Inside an SC plug, one part closes the housing from behind, backs the ferrule spring and anchors the cord. Datum is its front end, which also stops the ferrule carrier. The housing's bore is 4.87 mm there and 4.97 mm at its rear end, 5.8 mm back; two side windows, 2.9 mm wide, run from 2.4 to 4.2 mm back and take the pull. The carrier's 3.5 mm root enters by 1.8 mm. The spring, 3.2 mm outside, must be backed at 8.3 mm. A 0.9 mm buffer passes through. A sleeve crimps the cord's yarn onto a 3.4 mm diameter between 10.3 and 14.3 mm, and a boot starts at 9.3 mm. All of it lies under a sliding grip with 5.6 mm of headroom. It bears 44 N from the cord and 9 N from the spring; make 400,000 a year.

Crimping needs a hard core and the spring pocket leaves little wall, so this is turned from free-cutting brass and nickel plated.

The 4.8 mm shank slides into the housing. Its 3.3 mm pocket ends at 8.3 mm, which leaves a 0.75 mm wall: 53 N / 9.5 mm² = 5.6 MPa. The first 2 mm are opened to 3.8 mm for the carrier's root, and a short cone leads the spring in.

A turned ring of 5.9 mm is milled away except for two lugs, about 2.6 mm wide. They are ramped at the front to spread the housing and square behind to hold in its windows.

The 5.4 mm collar starts 0.2 mm behind the housing, clears the grip and surrounds the end of the pocket, whose floor is 1 mm thick. The 3.4 mm tail is knurled to hold the yarn. Its 1.5 mm passage gives the buffer room to slide.

CAD program (CadQuery, mm):

```python
"""SC rear body. z runs back from the housing's front end, so the brief's datum is at z = 10.2. Its knurled tail is drawn plain"""

from math import cos, radians, sin, tan
import cadquery as cq

PLAY = 0.2  # between mouldings that slide, and the over-travel of a snap
EDGE = 0.15  # chamfer on noses and turned ends
SC_FRAME_L = 16
SC_SEAT = 6.2
SC_FLOAT = 2
HUB_FLANGE_L = 2
HUB_SHOULDER = 10
SC_SPRING = dict(wire=0.5, outer=3.2, active_coils=9, free_length=11.1, fitted_length=8.5)  # 9.1 N mated
SC_BODY_FROM, SC_BODY_D, SC_POCKET_D, SC_PASSAGE_D = SC_SEAT + HUB_FLANGE_L + SC_FLOAT, 4.8, 3.3, 1.5
SC_POCKET_TO = HUB_SHOULDER + SC_SPRING["fitted_length"]
SC_MOUTH_D, SC_MOUTH_TO = 3.8, HUB_SHOULDER + SC_FLOAT + PLAY  # the pocket's mouth takes the hub's root as the ferrule is pushed back
LUG_D = 5.9
LUG_FROM = 12.8
LUG_TO = 14.4
SC_LUGS = dict(shank=SC_BODY_D, cutter=2, span=82)
COLLAR_D, COLLAR_FROM, COLLAR_TO, KNURL_D, KNURL_TO = 5.4, SC_FRAME_L + PLAY, 19.5, 3.4, 24.5


def spun(profile):
    """Revolves corners (diameter, z) about the plug's axis."""
    return (
        cq.Workplane("XZ")
        .polyline([(d / 2, z) for d, z in profile])
        .close()
        .revolve(360, (0, 0, 0), (0, 1, 0))
    )


def solid(contour):
    """Revolves a contour that is closed along the axis."""
    return spun([(0, contour[0][1]), *contour, (0, contour[-1][1])])


def lug_cut(shank, cutter, span, start, end):
    """The cutter's way round one side of a collar, of which two lugs are left; it stops span degrees short of the way round the other side."""
    path_r = (shank + cutter) / 2 + 0.01
    inner, outer = path_r - cutter / 2, path_r + cutter / 2
    c, s = cos(radians(span / 2)), sin(radians(span / 2))
    tip_x, tip_y = path_r * c + cutter / 2 * s, path_r * s - cutter / 2 * c
    return (
        cq.Workplane("XY", origin=(0, 0, start))
        .moveTo(outer * c, outer * s)
        .threePointArc((0, outer), (-outer * c, outer * s))
        .threePointArc((-tip_x, tip_y), (-inner * c, inner * s))
        .threePointArc((0, inner), (inner * c, inner * s))
        .threePointArc((tip_x, tip_y), (outer * c, outer * s))
        .close()
        .extrude(end - start)
    )


def drill_point(d):
    return d / 2 / tan(radians(118 / 2))


SC_BODY = [(SC_BODY_D - EDGE, SC_BODY_FROM), (SC_BODY_D, SC_BODY_FROM + EDGE), (SC_BODY_D, LUG_FROM), (LUG_D, LUG_TO - 0.4), (LUG_D, LUG_TO),
           (SC_BODY_D, LUG_TO), (SC_BODY_D, COLLAR_FROM), (COLLAR_D, COLLAR_FROM), (COLLAR_D, COLLAR_TO), (KNURL_D, COLLAR_TO),
           (KNURL_D, KNURL_TO - 2 * EDGE), (KNURL_D - 4 * EDGE, KNURL_TO)]

pocket = solid([(SC_MOUTH_D, SC_BODY_FROM), (SC_MOUTH_D, SC_MOUTH_TO), (SC_POCKET_D, SC_MOUTH_TO + drill_point(SC_MOUTH_D - SC_POCKET_D)),
                (SC_POCKET_D, SC_POCKET_TO)])  # the cone leads the spring in
passage = solid([(SC_PASSAGE_D, SC_POCKET_TO), (SC_PASSAGE_D, KNURL_TO)])
lug_side = lug_cut(**SC_LUGS, start=LUG_FROM, end=LUG_TO)

result = (
    solid(SC_BODY)
    .cut(pocket)
    .cut(passage)
    .cut(lug_side)
    .cut(lug_side.mirror("XZ"))
)
```
